Four joints hold the printed nylon side frames of a prosthetic hand to its base. At each, a frame plate lies flat against a lug, and one fastener has to locate the two and clamp them.

Requirements:
- Plate and lug together are 9.5 mm thick at two joints and 10 mm at the other two. The lug, nylon too, is 4.5 mm of that. One part should serve all four.
- Both have a reamed 5 mm hole, in line.
- From the far side comes an M3 × 8 screw with a 0.5 mm washer, 7 mm across.
- One of these screws can only be reached by a 2 mm hex key put through the fastener of another joint.
- Side load between plate and lug: up to 450 N, with no play.
- The part mustn't turn while the screw is tightened.
- Sweat may reach it. 800 a year.

A plain M3 screw in nylon would leave play and bear on its thread. This nut is screw thread and dowel in one: a 5.05 mm knurled body, pressed through plate and lug. The knurl bites, so it needs no spanner.

The side load bears on nylon at 450 N / (5 × 3.7 mm) = 24 MPa where the body reaches least far into the lug, and shears the hollow body at 450 / 13 mm² = 35 MPa, little for 7075.

The body is 9.2 mm long under its head. It ends 0.3 mm short of the far face in the thinner joint and 0.8 mm in the thicker, so the washer always clamps nylon and not the nut. The head is 7.5 mm across and 1 mm thick.

The M3 thread runs right through, which lets the 2 mm key pass to the screw behind. Such a round piece is turned from bar, and anodised black.

The model, in CadQuery:

```python
"""Barrel nut."""

import cadquery as cq

FIRM = 0.05
BARREL_D, BARREL_L, BARREL_HEAD = 5, 9.2, (7.5, 1)  # barrel nuts, which dowel each frame plate to its lugs

bore, edge = 3, 0.3

# head, with a chamfer on both rims
blank = (
    cq.Workplane("XY")
    .circle(BARREL_HEAD[0] / 2)
    .extrude(BARREL_HEAD[1])
    .edges("%CIRCLE")
    .chamfer(edge)
)

# knurled barrel
blank = (
    blank.faces(">Z")
    .workplane()
    .circle((BARREL_D + FIRM) / 2)
    .extrude(BARREL_L)
    .faces(">Z")
    .edges()
    .chamfer(edge)
)

# bore, chamfered at both ends
result = (
    blank.faces(">Z")
    .workplane()
    .hole(bore)
    .edges(cq.selectors.RadiusNthSelector(0))
    .chamfer(edge)
)
```
